Needed: 3,000 covers a year to shut the rear of a 25 mm pneumatic cylinder and stop the returning piston. Depths are measured inward from the outer face, which rests against a 26 x 1.2 bore circlip.

- The housing has a 26 mm seat to 0.5 mm deep, a 20° cone to 25 mm at 1.9 mm, then the plain bore.
- Air enters round the bore from 5.5 mm inward, and nothing may cover it.
- The piston's rubber bumper, 22 mm outside and 14.6 mm inside, meets the cover at 5 mm.
- A bolt head, 8.5 mm across, sits in the middle of the bumper. Its top is 0.1 mm short of the bumper's face, and the rubber can give by 1.6 mm.
- The joint to the bore is an O-ring, 22.5 x 1.5 mm.
- Loads: 1.6 kN from the bumper, 1.5 MPa at proof.

The bumper's striking plane fixes the thickness at 5 mm, which also stops just short of the air inlet. I turn the disc from 6061-T6 and anodise it. The pilot, cone, O-ring groove and recess share one chucking, so they run true to each other.

A rim 0.5 mm long sits in the 26 mm seat, and the 20° cone behind it keeps the cover from sliding inward. The outer edge is broken by only 0.15 mm, so the rim bears almost fully on its circlip.

The O-ring groove starts 2.2 mm in, behind the cone. Its 22.7 mm root squeezes the 1.5 mm cord by 0.35 mm in the bore.

With the rubber pressed flat, the bolt head would come 1.5 mm past the cover's face. A recess 12 mm across and 2 mm deep clears it and leaves 3 mm of metal.

The part in FreeCAD (millimetres):

```python
"""Head cover. The face under the retaining ring is z = 0."""

import math
import FreeCAD as App
import Part
from FreeCAD import Vector

BORE = 25
EDGE = 0.3  # lead-in and edge break
CONE_ANGLE = 20  # ISO 3601-2 lead-in from a cover's seat to the bore
SLIP = 0.1  # play of the cover in its seat and in the bore, before coating
SEAT_D = 26  # the housing's seat for the cover; wider than the O-ring, which passes the circlip's groove untouched
COVER_EDGE = 0.15  # nearly square where a cover bears on its ring
COVER_RIM = 0.5  # a cover's length in the seat, ahead of its stop cone
COVER_T, COVER_RECESS = 5, (12, 2)  # the recess clears the piston bolt's head with the bumper squeezed flat
GASKET_AT, GASKET_GROOVE_W, GASKET_GROOVE_D = 2.2, 2, 22.7  # from a cover's outer face
SEAT_CONE = (SEAT_D - BORE) / 2 / math.tan(math.radians(CONE_ANGLE))  # stops the cover, and leads its O-ring in


def bored(shape, top, d, depth, lead=0.0):
    """A flat-bottomed hole, with a lead-in where it starts."""
    shape = shape.cut(Part.makeCylinder(d / 2, depth, Vector(0, 0, top - depth)))
    if lead:
        shape = shape.cut(Part.makeCone(d / 2, d / 2 + lead, lead, Vector(0, 0, top - lead)))
    return shape


def revolved(points):
    """The solid of a half section, given as (radius, z), round the z axis."""
    wire = Part.makePolygon([Vector(r, 0, z) for r, z in points + points[:1]])
    return Part.Face(wire).revolve(Vector(0, 0, 0), Vector(0, 0, 1), 360)


def ring_groove(root_d, outer_d, at, width):
    """A groove round the z axis."""
    root, outer = root_d / 2, outer_d / 2
    return revolved([(root, at), (outer, at), (outer, at + width), (root, at + width)])


def cover_disc(length):
    """A cover, its outer face at z = 0: rim in the seat, stop cone, pilot in the bore. Its play leaves the ring room to go in."""
    outer, pilot = (SEAT_D - SLIP) / 2, (BORE - SLIP) / 2
    return revolved([(0, 0), (outer - COVER_EDGE, 0), (outer, COVER_EDGE), (outer, COVER_RIM), (pilot, COVER_RIM + SEAT_CONE),
                     (pilot, length - EDGE), (pilot - EDGE, length), (0, length)])


cover = cover_disc(COVER_T)
cover = cover.cut(ring_groove(GASKET_GROOVE_D, SEAT_D, GASKET_AT, GASKET_GROOVE_W))
cover = bored(cover, COVER_T, *COVER_RECESS, EDGE)

result = cover.removeSplitter()
Part.show(result)
```
